- Closes the tail point of a soft helium hull and holds the filling valve there.
- Datum: the hull's axis, with x = 0 at the outer rim of the valve's flange and x positive forward.
- The skin's outer surface passes through radius 9 mm at x = -9, 22 at 0, 38 at 12 and 60 at 29.
- The eight skin panels end at radius 38 mm in their middles and 41 mm at their seams. Nothing else closes the gap inside that.
- The valve's flange lies on the inner side, from radius 22 mm inward. Its neck, 14 mm across, runs aft.
- Gas pressure is 5 mbar. Helium must stay in for a week.
- The shop's forming pads take no soft sheet under 0.25 mm.
- 200 a year.

This patch is the only gas barrier between the panels' ends and the valve, so it needs wide seals on both. I use 0.25 mm nylon cloth on polyurethane film, the thinnest that the pads take.

The skin here is almost a straight cone, about 53 degrees from the axis. The cloth is stretched over a cone and trimmed, and trimming the tip opens it for the valve.

The rim lies at radius 52 mm. It laps the panels by 18 mm in their middles and by 14 mm at the seams, where they end sooner. The gas pushes the patch off with 500 Pa × π × (0.052 m)² = 4.2 N, spread over 327 mm of rim.

The hole is 18 mm across. It leaves 2 mm round the neck and a seal about 16 mm wide on the flange.

CAD program (build123d, mm):

```python
"""Tail patch. Cone over the ends of the gores, open for the valve. The brief's datum, the outer rim of the valve's flange, lies at x = -978 here."""

import functools
import math
from build123d import *

NOSE_X = 985
HULL_ARCS = ((200, 30), (680, 79), (1950, 111), (900, 149))  # tangent arcs from the nose: radius, angle of the normal at the arc's end
CLOTH = 0.25  # helium-tight cloth of nylon on PU film, bought by its weight of 90 g/m2; a pad forms none thinner
TAIL_PATCH_X = (-955, -987)


def polar(radius, angle):
    return Vector(radius * math.cos(math.radians(angle)), radius * math.sin(math.radians(angle)))


@functools.cache
def hull_arcs():
    """Centre, radius, first and last angle of each arc of the meridian; x along the axis, y outward."""
    arcs, point, first = [], Vector(NOSE_X, 0), 0
    for radius, last in HULL_ARCS:
        centre = point - polar(radius, first)
        arcs.append((centre, radius, first, last))
        point, first = centre + polar(radius, last), last
    return arcs


def normal_at(x, lift=0):
    """Angle from the axis of the normal at station x, on the surface that lies lift outside the skin."""
    for centre, radius, first, last in hull_arcs():
        if x >= centre.X + polar(radius + lift, last).X:
            break
    return math.degrees(math.acos(min((x - centre.X) / (radius + lift), 1)))


def meridian_point(angle, lift=0):
    centre, radius = next(((c, r) for c, r, first, last in hull_arcs() if angle <= last), hull_arcs()[-1][:2])
    return centre + polar(radius + lift, angle)


def spans(front, rear):
    """The arcs between two angles."""
    return [(centre, radius, max(first, front), min(last, rear)) for centre, radius, first, last in hull_arcs() if first < rear and last > front]


def layer(front, rear, inner, outer):
    """Meridian section of a layer on the skin, between two angles of the normal."""
    with BuildSketch() as section:
        with BuildLine():
            for lift in (inner, outer):
                for centre, radius, first, last in spans(front, rear):
                    CenterArc(centre, radius + lift, first, last - first)
            for angle in (front, rear):
                Line(meridian_point(angle, inner), meridian_point(angle, outer))
        make_face()
    return section.sketch


with BuildPart() as patch:
    revolve(layer(*map(normal_at, TAIL_PATCH_X), 0, CLOTH), Axis.X)

result = patch.part
```
